- Floor of a bench chiller, 220 mm wide and 465 mm deep. It carries the machinery, and the removable front grille stands on it.
- Datum: x to the right of the cabinet's middle, y back from its front, z up from this part's underside.
- Below: four M6 foot studs at x ±94, y 68 and 397.
- Above: compressor, M6 bolts at x -25 and 45, y 160 and 330; pump, M4 screws at x 30 and 60, y 369 and 427; accumulator, M5 stud at (-66, 348); air duct's feet at x ±92, y 37 and 86; the grille's magnetic catch, M3 studs at x ±15, y 8.8; earth stud, M4, at (90, 440); cable-tie post, snapped into a 4.8 mm hole at (84, 155).
- Side panels: inner faces x ±108.8; M4 screws from below at x ±96, y 117.5, 232.5 and 347.5, driven after the machinery is in.
- Rear panel: inner face y 465; M4 screws at x ±50, z 14.
- Front corner posts stand 161 mm apart and reach back to y 14. The grille's lips, at x ±80, end at y 12.
- Carried, it rests on the side panels' lower lips with up to 300 N. Cold pipes may drip.
- 1,000 a year.

This floor rests on the side panels' lips when the chiller is carried and stands on four feet otherwise, so it must not sag between them. I laser-cut and fold it from 1.9 mm galvanised steel; the zinc bears drips from cold pipes.

- **Upturned edges.** Both sides and the rear turn up 22 mm. One such edge has 1.9 × 22³ / 12 ≈ 1,700 mm⁴; the flat floor has only 206 × 1.9³ / 12 ≈ 120 mm⁴.
- **Fit.** The side edges are 214 mm apart outside, 1.8 mm clear of each panel. They run from y 16 to 449, which keeps them out of the corner posts.
- **Sill.** A tongue 160 mm wide runs forward between the posts to y 3, under the grille's lips.
- **Threads.** Holes of 8.7 and 5.4 mm take pressed-in M6 and M4 nuts. The side screws need them, because no spanner reaches inside once the panels are on. These screws only clamp, as the lips carry the weight.

CAD program (CadQuery, mm):

```python
"""Base. Origin: on the ground under the middle of the cabinet's front; this part's underside is at z 15."""

import math

import cadquery as cq

DEPTH = 465
SIDES = (-1, 1)
FRAME_T = 1.9  # 14 gauge
FOOT_H, FOOT_X, FOOT_Y = 15, 94, 68
FLOOR = FOOT_H + FRAME_T
PANEL_W = 160
BASE_W, FRAME_Y = 214, 16
STUD_HOLE = 6.5
RIVET_HOLE = 4.1
CLINCH_M4 = 5.4
CLINCH_M6 = 8.7
CATCH_HOLES = [(-15, 6.9), (15, 6.9)]
SADDLE_HOLE = 4.8
EARTH_HOLE = 4
COIL_X = 66
COIL_OUT = (-COIL_X, 348)
FEED = (-62, 398)
PUMP_HOLES = [(x, y) for x in (30, 60) for y in (-29, 29)]
COMPRESSOR_AT, MOUNTS = (10, 245), [(x, y) for x in (-35, 35) for y in (-85, 85)]  # 70 x 170 compressor foot
X, Y, Z = cq.Vector(1, 0, 0), cq.Vector(0, 1, 0), cq.Vector(0, 0, 1)


def pattern(place, points):
    return [(place[0] + x, place[1] + y) for x, y in points]


FEET = [(s * FOOT_X, y) for s in SIDES for y in (FOOT_Y, DEPTH - FOOT_Y)]
EARTHS = [(90, 440)]
BASE_SCREWS = [(s * 96, DEPTH / 2 + y) for s in SIDES for y in (-115, 0, 115)]
SILL_SCREWS = [(s * 50, 29) for s in SIDES]
PUMP_SCREWS = pattern((0, FEED[1]), PUMP_HOLES)
CATCH_STUDS = pattern((0, FRAME_T), CATCH_HOLES)
SHROUD_FEET = {37: 40, 86: 22}  # place and width
SHROUD_RIVETS = [(s * 92, y) for s in SIDES for y in SHROUD_FEET]
POSTS = {"base post": (84, 155)}


def flange(corner, out, up, width, height, t):
    """A square bend and its leg. The sheet runs along `out` to `corner`, the middle of the outside edge, and turns to `up`."""
    outer = 2 * t
    inner = outer - t
    c = math.sqrt(0.5)
    return (
        cq.Workplane(cq.Plane(corner, out, out.cross(up)))
        .moveTo(-outer, 0)
        .threePointArc((-outer + outer * c, outer - outer * c), (0, outer))
        .lineTo(0, height)
        .lineTo(-t, height)
        .lineTo(-t, outer)
        .threePointArc((-outer + inner * c, outer - inner * c), (-outer, t))
        .close()
        .extrude(width / 2, both=True)
    )


t = FRAME_T
base = cq.Workplane("XY", origin=(0, FRAME_Y, FOOT_H)).box(
    BASE_W - 4 * t, DEPTH - 2 * t - FRAME_Y, t, centered=(True, False, False)
)
# the sill that the grille stands on
base = base.union(
    cq.Workplane("XY", origin=(0, 3, FOOT_H)).box(PANEL_W, FRAME_Y - 3, t, centered=(True, False, False))
)
for s in SIDES:
    base = base.union(flange((s * BASE_W / 2, DEPTH / 2, FOOT_H), X * s, Z, DEPTH - 2 * FRAME_Y, 22, t))
base = base.union(flange((0, DEPTH, FOOT_H), Y, Z, PANEL_W, 22, t))

base = (
    base.copyWorkplane(cq.Workplane("XY", origin=(0, 0, FLOOR)))
    .pushPoints(FEET + pattern(COMPRESSOR_AT, MOUNTS)).hole(CLINCH_M6)
    .pushPoints(BASE_SCREWS + PUMP_SCREWS).hole(CLINCH_M4)
    .pushPoints(SHROUD_RIVETS).hole(RIVET_HOLE)
    .pushPoints([COIL_OUT]).hole(STUD_HOLE)
    .pushPoints(CATCH_STUDS).hole(3)
    .pushPoints(EARTHS).hole(EARTH_HOLE)
    .pushPoints(list(POSTS.values())).hole(SADDLE_HOLE)
)
# drilled from the inside of the rear flange
base = (
    base.copyWorkplane(cq.Workplane("XZ", origin=(0, DEPTH - t, 0)))
    .pushPoints(SILL_SCREWS).hole(CLINCH_M4)
)

result = base
```
